The fixed half of a drone's outrunner motor needs a carrier for its bearings and winding. With z up from the mounting face, it holds two bearings of 25 × 37 × 7 mm at z 7 to 14 and z 37 to 44. The stator has a 45.05 mm bore and is glued to the carrier from z 14 to 44. Its coils begin 38 mm from the axis and hang down to z 8. A magnet ring of 110 mm spins round it and comes down to z 8. Four M4 screws come up from below at x ±16, y ±25, and the winding's leads go down 43 mm from the axis. Cooling air must pass. The rotor pulls with up to 224 N and twists with 15 N m. Production is 240,000 a year, and the motor gets wet.

Bearings and stator must share one axis, or the air gap runs out of true. I therefore make hub and floor as one A380 casting, and turn the bearing seats and the stator's seat afterwards.

The hub is 45 mm across and 44 mm tall. Its bearing seats are 36.985 mm, a light press fit, and leave a 4 mm wall. Between them the bore narrows to 34 mm, which gives each bearing a shoulder. A step at z 14 sets the stator's height.

The floor is 4 mm thick. Six openings between 7 mm spokes let air in, and the leads pass through one of them. Round bosses raise the M4 threads to 8.5 mm. At their radius of 29.7 mm, 15 N m is only 126 N a screw. The rim is 108 mm across and ends at z 7, 1 mm below the spinning ring.

A380 holds 3 to 4% copper and corrodes in the wet, so the casting is painted, all but its seats and threads.

CAD program (FreeCAD, mm):

```python
"""Motor base."""

import math

import FreeCAD as App
import Part
from FreeCAD import Vector

BEARING_D = 37
BEARING_W = 7
STOCK = 0.4  # left on die castings where they are machined
MOTOR_SCREW = (16, 25)
BASE_D, BASE_T, HUB_D, HUB_SHOULDER, HUB_TOP, HUB_BORE = 108, 4, 45, 14, 44, 34
BEARING_Z, BEARING_SEAT = (7, HUB_TOP - BEARING_W), BEARING_D - 0.015  # a light press fit
UP = Vector(0, 0, 1)


def corners(x, y):
    return [(x, y), (-x, y), (-x, -y), (x, -y)]


def window(r0, r1, spoke, count, inset, z):
    """The outline of one opening of a wheel, centred on +x, between two spokes."""
    half = math.pi / count
    side = Vector(-math.sin(half), -math.cos(half), 0)
    rounds = []
    for radius, way in ((r0 + 1.5, -1), (r1 - 1.5, 1)):
        angle = math.asin((spoke / 2 + 1.5) / radius) - half
        radial = Vector(math.cos(angle), math.sin(angle), 0)
        centre = radial * radius + Vector(0, 0, z)
        rim = radial * way
        middle = (side + rim).normalize()
        rounds.append([centre + d * (1.5 - inset) for d in (rim, middle, side)])
    (a, b, c), (f, e, d) = rounds
    a2, b2, c2, d2, e2, f2 = [Vector(p.x, -p.y, p.z) for p in (a, b, c, d, e, f)]
    curves = [
        Part.Arc(a, b, c),
        Part.LineSegment(c, d),
        Part.Arc(d, e, f),
        Part.Arc(f, Vector(r1 - inset, 0, z), f2),
        Part.Arc(f2, e2, d2),
        Part.LineSegment(d2, c2),
        Part.Arc(c2, b2, a2),
        Part.Arc(a2, Vector(r0 + inset, 0, z), a),
    ]
    return Part.Wire([curve.toShape() for curve in curves])


def windows(r0, r1, spoke, count, start, end, draft):
    """The openings of a wheel, between its spokes."""
    inset = abs(end - start) * math.tan(math.radians(draft))
    opening = Part.makeLoft([window(r0, r1, spoke, count, 0, start),
                             window(r0, r1, spoke, count, inset, end)], True, True)
    return [opening.rotated(Vector(0, 0, 0), UP, (i + 0.5) * 360 / count) for i in range(count)]


def turned(profile):
    """Revolves (radius, height) points about z."""
    points = [Vector(x, 0, z) for x, z in profile]
    return Part.Face(Part.makePolygon(points + points[:1])).revolve(Vector(0, 0, 0), UP, 360)


def base_holes():
    """The M4 threads, at the major diameter."""
    return [Part.makeCylinder(4 / 2, 12.5, Vector(x, y, -0.5)) for x, y in corners(*MOTOR_SCREW)]


def base_bore():
    """Two bearing seats with their lead-ins, and the shoulders between them."""
    r, low, high = BEARING_SEAT / 2, BEARING_Z[0] + BEARING_W, BEARING_Z[1]
    return [(r + 0.5, 0), (r, 0.5), (r, low), (HUB_BORE / 2, low), (HUB_BORE / 2, high), (r, high), (r, HUB_TOP - 0.5), (r + 0.5, HUB_TOP)]


r = HUB_D / 2
base = turned([(HUB_BORE / 2 - STOCK, -STOCK), (BASE_D / 2, -STOCK), (BASE_D / 2 - 0.3, 7), (51.5, 7), (51, BASE_T), (r + 2.5, BASE_T),
               (r + 2.2, HUB_SHOULDER + STOCK), (r + 0.9, HUB_SHOULDER + STOCK), (r + STOCK, HUB_TOP), (HUB_BORE / 2 - 1.6, HUB_TOP)])
hub_foot = [e for e in base.Edges if isinstance(e.Curve, Part.Circle) and abs(e.Curve.Radius - (r + 2.5)) < 0.01]
base = base.makeFillet(1, hub_foot)
base = base.cut(windows(37, 50, 7, 6, BASE_T, -STOCK, 5))

boss_h = 8.5 - (BASE_T - 1)
boss_top = 12 / 2 - boss_h * math.tan(math.radians(3))
bosses = [Part.makeCone(12 / 2, boss_top, boss_h, Vector(x, y, BASE_T - 1)) for x, y in corners(*MOTOR_SCREW)]
base = base.fuse(bosses).removeSplitter()

base = base.cut(Part.makeCylinder(BASE_D / 2 + 1, 1, Vector(0, 0, -1)))
base = base.cut(turned([(0, 0), *base_bore(), (0, HUB_TOP)]))
base = base.cut(turned([(r, HUB_SHOULDER), (r + 5, HUB_SHOULDER), (r + 5, HUB_TOP), (r - 0.5, HUB_TOP), (r, HUB_TOP - 0.5)]))
base = base.cut(base_holes())

result = base.removeSplitter()
Part.show(result)
```
